- What it does: houses the two bearings of a steering shaft, in plain view in front of the driver.
- Datum: the top of the universal joint under it, on the shaft's axis.
- Shaft: 15 mm, sliding through two 6802 bearings (15 x 24 x 5 mm). A spacer between their inner rings is 18 mm in diameter.
- The steering yoke's flange is 167 mm above the datum. A loose sleeve fills whatever length is left.
- Two stainless side plates, 4 mm thick, carry it. They meet it radially, 107 degrees apart, from 14 to 106 mm above the datum.
- Load: 300 N fore and aft on the grips, up to 280 mm above the datum.
- It must turn smoothly, stay bright in rain, and not rattle.
- One per vehicle; 100 a year.

Leverage on the bearings settles the length. At 120 mm the bearings' middles are 115 mm apart, and 300 N at the grips loads the upper one with about 730 N. A shorter tube would load it more, and 6802s are small bearings.

The tube is turned from stainless 304, which welds to the stainless side plates and can be polished instead of painted. It's 30 mm outside and 22 inside, so the 18 mm spacer turns freely.

Each end has a seat 5 mm deep and 23.99 mm in diameter, a light press for the 24 mm bearing. The 1 mm step behind it stops the outer ring. Beside the seats the wall is still 3 mm.

Welding the side plates would pull finished seats out of round. The plates end 9 mm short of each seat, and the seats are bored to size after welding. Small chamfers lead the bearings in.

The model, in build123d:

```python
"""Column tube. stock: what is left a side in the bearings' seats until the side plates are welded on."""

import math
from build123d import *

COLUMN_TUBE = (553, 673)
SEAT_TIGHT, THIN_TIGHT = 0.01, 0.005  # a side: a bearing in aluminium; a thin one in steel


def outline(corners):
    """A face from corners (x, y); a third number rounds the corner or, if negative, chamfers it."""
    points, marks = [Vector(c[0], c[1]) for c in corners], []
    for k, p in enumerate(points):
        r = corners[k][2] if len(corners[k]) > 2 else 0
        a, b = (points[k - 1] - p).normalized(), (points[(k + 1) % len(points)] - p).normalized()
        half = math.radians(a.get_angle(b)) / 2
        back = r / math.tan(half) if r > 0 else -r
        marks.append((p + a * back, p + (a + b).normalized() * (r / math.sin(half) - r) if r > 0 else None, p + b * back))
    edges = []
    for (start, crown, end), (following, _, _) in zip(marks, marks[1:] + marks[:1]):
        if (end - start).length > 1e-6:
            edges.append(Edge.make_line(start, end) if crown is None else Edge.make_three_point_arc(start, crown, end))
        if (following - end).length > 1e-6:
            edges.append(Edge.make_line(end, following))
    return Face(Wire(edges))


def spin(profile, mode=Mode.ADD):
    """Feature: revolves a half section (r, z) about the z axis."""
    revolve(Plane.XZ * outline(profile), Axis.Z, mode=mode)


BEARINGS = {"6003": (17, 35, 10), "6802": (15, 24, 5)}


def seat_of(number):
    """The radius of the bore that takes a bearing."""
    return BEARINGS[number][1] / 2 - (THIN_TIGHT if number == "6802" else SEAT_TIGHT)


COLUMN_D, COLUMN_BORE = 30, 22
stock = 0

length, seat, lead = COLUMN_TUBE[1] - COLUMN_TUBE[0], seat_of("6802") - stock, -0.3 - stock
with BuildPart() as part:
    spin([(seat, 0, lead), (COLUMN_D / 2, 0, -0.5), (COLUMN_D / 2, length, -0.5), (seat, length, lead),
          (seat, length - 5), (COLUMN_BORE / 2, length - 5), (COLUMN_BORE / 2, 5), (seat, 5)])

result = part.part
```
